Turned by a key, this part carries a latch cam through 90° in an enclosure's door. Depths are behind the door's outer face.
- Key: double-bit, 3 mm, to DIN 43668. Its barrel is 8 mm across and its bits 14 mm wide, 2.8 mm thick and 7 mm long.
- Housing: bore 15.2 mm down to a seat 3 mm deep, 13.4 mm down to a floor at 19.2 mm, then 11.2 mm to its end at 25.3 mm. Its front stands 6 mm proud of the door.
- An O-ring 11 x 1.5 seals above that floor.
- Cam: 3.5 mm thick, with an 8.2 mm square hole at 45° to the key's bits. It needs 0.4 mm of play to the housing, and is clamped by an M5 x 12 screw with a 1.1 mm washer.
- Torque: 3 N·m at most.
- Hosed from the front, IP66.
- 20,000 a year.

The key's pin and slot are fine shapes in a hard-used face, which zinc die casting gives without milling. Chrome plating protects it from the wet.

The 15 mm head rests on the housing's seat, and its face stays 1 mm below the housing's front. In it a recess 7 mm deep has an 8.5 mm bore, a 3.2 mm slot and the 3 mm pin, so the key has a little room all round.

The 13.2 mm journal ends 17 mm deep. Between it and the housing's floor, 2.2 mm is left for the O-ring on the 11 mm neck. The neck ends 25.7 mm deep, which holds the cam 0.4 mm off the housing.

An 8 mm square drives the cam. It is 3.3 mm long, shorter than the cam is thick, so the screw clamps the cam. Taken as a tube of 8 and 5 mm, it bears 3 N·m at about 35 MPa. The M5 thread is 12 mm deep. The hole stops about 21 mm from its mouth, with solid metal between it and the key's recess, so no water passes.

The part in build123d (millimetres):

```python
"""Lock insert. z = 0 is the door's outer face and z points out of it, so depths are negative."""

from math import radians, tan
from build123d import *

DEPTH = 250
BACK = 227
BODY_T = 1.2
SCREW = 5
TAP_DRILL = 4.2
FRONT = BACK - DEPTH
HEAD_D, HEAD_TOP, HEAD_SEAT = 15, 5, -3
KEY_PIN, KEY_BORE, KEY_SLOT, KEY_DEPTH = 3, 8.5, 3.2, 7  # 3 mm double-bit insert after DIN 43668
JOURNAL = 13.2
NECK = 11
STEP = -17
INSERT_TAP = (12, 20)
SQUARE = 8
SQUARE_R = 1
CAM_T = 3.5
THROW = 90
SHOE_T = 1.5
CAM_FACE = FRONT - BODY_T - SHOE_T  # the cam's front, where the neck ends
CAM_BACK = CAM_FACE - CAM_T
INSERT_END = CAM_BACK + 0.2  # short of the cam's back, so that the screw clamps
DRAFT = 1
SLOPE = tan(radians(DRAFT))
ON_BASE = (Align.CENTER, Align.CENTER, Align.MIN)


def turned(profile):
    """A round piece from its half section (radius, height)."""
    with BuildPart() as piece:
        with BuildSketch(Plane.XZ):
            Polygon(*profile, align=None)
        revolve(axis=Axis.Z)
    return piece.part


def tapped_hole(thread_depth, drill_depth):
    r, core = SCREW / 2, TAP_DRILL / 2
    return turned([(0, 0), (r, 0), (r, thread_depth), (core, thread_depth), (core, drill_depth), (0, drill_depth + 0.6 * core)])


head, journal, neck = HEAD_D / 2, JOURNAL / 2, NECK / 2
with BuildPart() as insert:
    add(turned([(0, CAM_FACE), (neck - (STEP - CAM_FACE) * SLOPE, CAM_FACE), (neck, STEP), (journal, STEP), (journal + (HEAD_SEAT - STEP) * SLOPE, HEAD_SEAT),
                (head, HEAD_SEAT), (head - (HEAD_TOP - HEAD_SEAT) * SLOPE, HEAD_TOP), (0, HEAD_TOP)]))
    with BuildSketch(Plane.XY.offset(CAM_FACE)):
        RectangleRounded(SQUARE, SQUARE, SQUARE_R, rotation=THROW / 2)
    extrude(amount=INSERT_END - CAM_FACE, taper=DRAFT)
    with BuildSketch(Plane.XY.offset(HEAD_TOP - KEY_DEPTH)):
        Circle(KEY_BORE / 2)
        Rectangle(HEAD_D + 1, KEY_SLOT)
    extrude(amount=KEY_DEPTH, taper=-2, mode=Mode.SUBTRACT)
    with Locations((0, 0, HEAD_TOP - KEY_DEPTH)):
        Cone(KEY_PIN / 2, KEY_PIN / 2 - 0.1, KEY_DEPTH - 0.5, align=ON_BASE)
    add(Pos(Z=INSERT_END) * tapped_hole(*INSERT_TAP), mode=Mode.SUBTRACT)

result = insert.part
```
